This fork carries a 19 g camera head in a two-axis gimbal and turns with the roll motor behind it. Measured from the crossing of the axes (x left, y aft, z up), the head is a barrel 23 mm long and 23 mm in diameter along x; a 12 mm tilt motor on its left and a 12 mm pivot on its right must sit exactly in line, both held by flat covers whose inner faces are at x = ±15.2. Each cover is fastened to the fork by two 1.6 mm thread-forming screws at y = 10.3, z = ±3.3. The roll motor's face bears at y = 16.5, with a 2.8 mm hollow shaft and two M1.6 screws 6.2 mm apart vertically, and eleven 0.45 mm wires must get from that shaft to both sides. Roll has to stop in a fixed notch round the motor at 7.6 mm radius, and tilt in an arc-shaped groove in the head's left end, 11 mm in radius and 5 mm wide; motor torque is at most 2 mN m, and the run is 5,000 a year.

The roll motor must turn this mass quickly, so it should be light, and its wire paths would be slow to machine. I mould it in PA6-GF30.

Moulding alone won't put two bores in line. They come out undersized and are reamed together in one stroke to 12.03 mm, which gives both parts a close, common axis.

The arms run from x = 12.1 to 15.2 and the back starts at y = 12.3, so the head turns with 0.6 mm at its ends and 0.8 mm behind. Each inner face moves out by 0.2 mm toward the front, as draft.

Wires leave the roll shaft into a tray in the back and run along a 2.8 mm high channel in each arm. The channels open outward, where slides form them and the covers close them. Webs of 1.2 to 1.3 mm remain, but the channels' rear walls thin to 1 mm at the outer edge, and the back to 0.8 mm above and below the heads of the roll motor's screws.

Two lugs are moulded on. One on the back enters the roll notch, and one on the left arm reaches 1.1 mm into the head's groove.

The part in CadQuery (millimetres):

```python
"""Yoke. The wires run from the roll shaft along a tray in the back, and down a channel in each arm. The two bores are moulded small and reamed in line."""

import cadquery as cq

SIDES = (-1, 1)
YOKE_IN, YOKE_OUT, YOKE_DISC_D, YOKE_H, YOKE_FRONT, YOKE_BACK, YOKE_WEB = 12.1, 15.2, 15, 11, 12.3, 16.5, 1.3
CHANNEL_H, CHANNEL_END, YOKE_SPREAD = 2.8, 14.4, 0.2  # the wires' way in each arm; the arms' inner faces part by their draft
SIDE_END = 15.4
SIDE_SCREW = (10.3, 3.3)
SERVO_D = 12
SERVO_BORE = 2.8
SERVO_TOP_PITCH = 6.2
YOKE_BORE = SERVO_D + 0.03
LEAD_IN = 0.3
ROLL_LUG = (7.6, 2, 2.5, 4)
TILT_LUG = (10.4, 9.3, 2)


def both_halves(half):
    """The corners of a whole outline from those of its half at x > 0."""
    return half + [(-x, y) for x, y in half[::-1]]


def yoke_inside(y):
    """x of an arm's inner face."""
    return YOKE_IN + YOKE_SPREAD * (CHANNEL_END - y) / (CHANNEL_END + YOKE_DISC_D / 2)


YOKE_TRAY = [(yoke_inside(YOKE_FRONT), YOKE_FRONT), (YOKE_IN, CHANNEL_END), (TILT_LUG[0] - 0.6, CHANNEL_END),
             (TILT_LUG[0] - 1.6, YOKE_BACK - YOKE_WEB)]
bore = YOKE_BORE

front, web, bend = -YOKE_DISC_D / 2, YOKE_IN + YOKE_WEB, YOKE_OUT - YOKE_BACK + SIDE_END
plan = [(yoke_inside(YOKE_FRONT), YOKE_FRONT), (yoke_inside(front - 1), front - 1), (YOKE_OUT, front - 1), (YOKE_OUT, SIDE_END), (bend, YOKE_BACK)]
channel = [(web - 0.6, YOKE_FRONT), (web, YOKE_FRONT - 1), (web, 0), (YOKE_OUT, 0), (YOKE_OUT, CHANNEL_END)]

part = (
    cq.Workplane("YZ")
    .circle(YOKE_DISC_D / 2)
    .extrude(YOKE_OUT, both=True)
    .union(cq.Workplane("XY").box(2 * YOKE_OUT, YOKE_BACK, YOKE_H, centered=(True, False, True)))
    .intersect(cq.Workplane("XY").polyline(both_halves(plan)).close().extrude(YOKE_DISC_D, both=True))
    .cut(cq.Workplane("XY").polyline(both_halves(YOKE_TRAY)).close().extrude(YOKE_H / 2 - YOKE_WEB, both=True))
    .cut(cq.Workplane("XY").polyline(both_halves(channel)).close().extrude(CHANNEL_H / 2, both=True))
)

# the bores, with a lead-in at each outer face
part = part.cut(
    cq.Workplane("XY")
    .polyline([
        (-YOKE_OUT, 0), (-YOKE_OUT, bore / 2 + LEAD_IN), (-YOKE_OUT + LEAD_IN, bore / 2),
        (YOKE_OUT - LEAD_IN, bore / 2), (YOKE_OUT, bore / 2 + LEAD_IN), (YOKE_OUT, 0),
    ])
    .close()
    .revolve(360, (0, 0, 0), (1, 0, 0))
)

# the lugs
part = part.union(
    cq.Workplane("XY", origin=(ROLL_LUG[0], YOKE_BACK, 0))
    .box(*ROLL_LUG[1:], centered=(True, False, True))
).union(
    cq.Workplane("XY", origin=(TILT_LUG[0], TILT_LUG[1], 0))
    .box(web - 0.6 - TILT_LUG[0], YOKE_FRONT - TILT_LUG[1], TILT_LUG[2], centered=(False, False, True))
)

back = cq.Workplane("XZ", origin=(0, YOKE_FRONT, 0))
part = (
    part
    .cut(back.circle(SERVO_BORE / 2).extrude(YOKE_FRONT - YOKE_BACK))
    .cut(back.pushPoints([(0, s * SERVO_TOP_PITCH / 2) for s in SIDES]).circle(0.9).extrude(YOKE_FRONT - YOKE_BACK))
    # room for the heads of the roll motor's screws
    .cut(back.slot2D(SERVO_TOP_PITCH + 3.2, 3.2, 90).extrude(YOKE_FRONT + YOKE_WEB - YOKE_BACK))
)

# the four cover screws
part = part.cut(
    cq.Workplane("YZ")
    .pushPoints([(SIDE_SCREW[0], s * SIDE_SCREW[1]) for s in SIDES])
    .circle(0.68)
    .extrude(YOKE_OUT, both=True)
)

result = part
```
